Two cross members carry the body of a tracked underwater machine between its track frames. Each end of a cross member needs a piece that lets the track frame be unscrewed.

- Cross member: an upright plate 8 mm thick, 80 mm high at its end, meeting this part at its middle.
- Track frame: a flat plate 8 mm thick with four M8 threads, 50 mm apart both ways, centred on the same middle. Nothing may stand out beyond its far side.
- Screws go in from the cross member's side and need room for a key.
- Load: 2.2 kN upward from the track when the machine rocks on one corner, acting 65 mm beyond the joint.
- Dirty water; people handle the edges.
- Needed: 160 a year.

This is a flange, so a flat square of 304 is enough: 80 x 80 mm, as tall as the cross member's end, laser-cut and welded to it. Four 9 mm holes match the frame's threads.

The offset load makes 2.2 kN x 65 mm = 143 N m, which one pair of screws, 50 mm from the other, resists with about 1.4 kN each. The plate bends between screw and weld, 21 mm apart. At 8 mm thick, with 40 mm of width per screw, that is about 70 MPa.

The same 8 mm suits a stock M8 x 16 screw: half its length lies in the flange and half in the frame, ending flush on the far side. Between a screw head and the upright plate 14.5 mm remain for the weld and the key. The corners are rounded to 4 mm, and tumbling takes the sharpness off the edges.

CAD program (CadQuery, mm):

```python
"""Saddle end: the flange on a cross member's end. y counts up from the floor under the machine, so the plate's middle lies at (0, 150)."""

import cadquery as cq


def corners(dx, dy, x=0.0, y=0.0):
    return [(x + i * dx / 2, y + j * dy / 2) for j in (-1, 1) for i in (-1, 1)]


CLEAR = {3: 3.4, 4: 4.5, 5: 5.5, 6: 6.6, 8: 9, 10: 11, 12: 13.5, 16: 17.5}  # clearance holes
FRAME_T = 8
SADDLE_W = 80
SADDLE_Z = (110, 190)
SADDLE_BOLTS = corners(50, 50, 0, 150)

result = (
    cq.Workplane("XY")
    .center(0, sum(SADDLE_Z) / 2)
    .rect(SADDLE_W, SADDLE_Z[1] - SADDLE_Z[0])
    .extrude(FRAME_T)
    .edges("|Z")
    .fillet(4)
    .cut(cq.Workplane("XY").pushPoints(SADDLE_BOLTS).circle(CLEAR[8] / 2).extrude(FRAME_T))
)
```
